A toy-sized tracked robot has a tow eye at each of its four corners. This part hangs from the eye and takes a string or hook.

- The eye is a plate 2.6 mm thick with a 2.6 mm hole and an outer radius of 3.3 mm round that hole.
- A 2.4 mm pin passes through part and eye. It grips 8.8 mm between its head and its closed end, both about 4 mm across.
- The part swings by hand about the pin and should stay where it is put, without rattling.
- It must take 8 N, the vehicle's full pull, along its length.
- A cord of 3 mm must pass through it with the eye in place.
- Used indoors; 120,000 a year.

The load is small and the number large, so I mould it in ABS. It parts in the plane of the bow, and one side pin cores both eyes.

The bow is a 2.4 mm round rod, 13 mm from the pin to its centreline. That leaves 8.5 mm between the plate's edge and the inside of the bow for the cord. At 8 N the bend carries at most 8 x 3.1 / 2 = 12 N mm, about 9 MPa.

Each eye is 5.4 mm across and 2.6 mm wide, which makes up the pin's 8.8 mm grip. The legs stand 3.6 mm apart at the eyes. Small conical cheeks close that gap to 2.5 mm, 0.1 mm less than the plate. The bow springs them onto the plate, and their friction holds the shackle at any angle. The cones also lead it on.

The model, in CadQuery:

```python
"""Shackle."""

import cadquery as cq

LEAD_IN = 0.5  # chamfers that guide a piece home
EYE_T = 2.6
EYE_HOLE = 2.6
SHACKLE_L, SHACKLE_ROD, SHACKLE_GAP, SHACKLE_EYE_D, SHACKLE_EYE_W, SHACKLE_BOSS_D = 13, 2.4, 3.6, 5.4, 2.6, 4.2
SHACKLE_GRIP = 0.1  # its cheeks are moulded so much closer than the hull's eye is thick

leg = (SHACKLE_GAP + SHACKLE_EYE_W) / 2
bow = (
    cq.Workplane("XY")
    .moveTo(0, -leg)
    .lineTo(SHACKLE_L - leg, -leg)
    .threePointArc((SHACKLE_L, 0), (SHACKLE_L - leg, leg))
    .lineTo(0, leg)
)
shackle = cq.Workplane("YZ").center(-leg, 0).circle(SHACKLE_ROD / 2).sweep(bow)

eye = (
    cq.Workplane("XZ", origin=(0, leg, 0))
    .circle(SHACKLE_EYE_D / 2)
    .extrude(SHACKLE_EYE_W / 2, both=True)
)
cheek_y = (EYE_T - SHACKLE_GRIP) / 2
cheek = (
    cq.Workplane("XY")
    .polyline([
        (0, cheek_y),
        (SHACKLE_BOSS_D / 2 - LEAD_IN, cheek_y),
        (SHACKLE_BOSS_D / 2 + LEAD_IN, cheek_y + 2 * LEAD_IN),
        (0, cheek_y + 2 * LEAD_IN),
    ])
    .close()
    .revolve(360, (0, 0), (0, 1))
)  # the cheeks; the bow springs them onto the hull's eye
eye = eye.union(cheek)

hole = cq.Workplane("XZ").circle(EYE_HOLE / 2).extrude(2 * leg, both=True)
shackle = shackle.union(eye).union(eye.mirror("XZ")).cut(hole)

result = shackle
```
